The motor brake of a hoist stops its shaft through two friction discs. They need a driver on the shaft that lets them slide as they wear. Lengths are from the shoulder on the shaft.

- Shaft: 22.04 diameter, 20 long, with a 6 x 6 x 16 parallel key.
- Discs: 8 thick, with 40.2 square holes, lying at 0 to 8 and 14 to 22 when new.
- A pressure plate without a bore faces the shaft's end at 22, and comes up to 1.5 closer with wear.
- Torque: up to 110 N m in a stop.
- Dry, indoors; 20 a year.

Square holes ask for a square driver, so I saw a 20 mm slice of 40 mm bright-drawn C45 bar, h11. The drawn flats serve as they are, with 0.2 to 0.36 of play for the discs to slide. Hot-rolled bar won't do: it can be over half a millimetre oversize, and the discs would not go on.

The length follows from the pressure plate. At 20 the hub stays 0.5 clear of it when the discs are worn, and still holds the outer disc over 6 of its 8 mm when new.

The bore is reamed to 22, so the shaft is 0.04 tight. At a friction of 0.12 that grips roughly 200 N m, more than the brake gives. The broached keyway is the second hold; by itself the short key would be heavily loaded. It faces the middle of a flat and leaves 6.2 of steel there.

The model, in FreeCAD:

```python
"""Brake hub."""

import FreeCAD as App
import Part
from FreeCAD import Vector

BRAKE_HUB = 40
HUB_L = 20

KEYS = {14: (5, 5, 3), 18: (6, 6, 3.5), 22: (6, 6, 3.5), 36: (10, 8, 5), 48: (14, 9, 5.5)}  # DIN 6885 by shaft: width, height, depth in the shaft


def keyway(bore, z, length, tight=0):
    """A hub's bore, with its keyway on +x."""
    width, height, depth = KEYS[bore]
    shaft = Part.makeCylinder((bore - tight) / 2, length, Vector(0, 0, z))
    key = Part.makeBox(bore / 2 - depth + height + 0.3, width, length, Vector(0, -width / 2, z))
    return shaft.fuse(key).removeSplitter()


hub = Part.makeBox(BRAKE_HUB, BRAKE_HUB, HUB_L, Vector(-BRAKE_HUB / 2, -BRAKE_HUB / 2, 0))

result = hub.cut(keyway(22, 0, HUB_L)).removeSplitter()
Part.show(result)
```
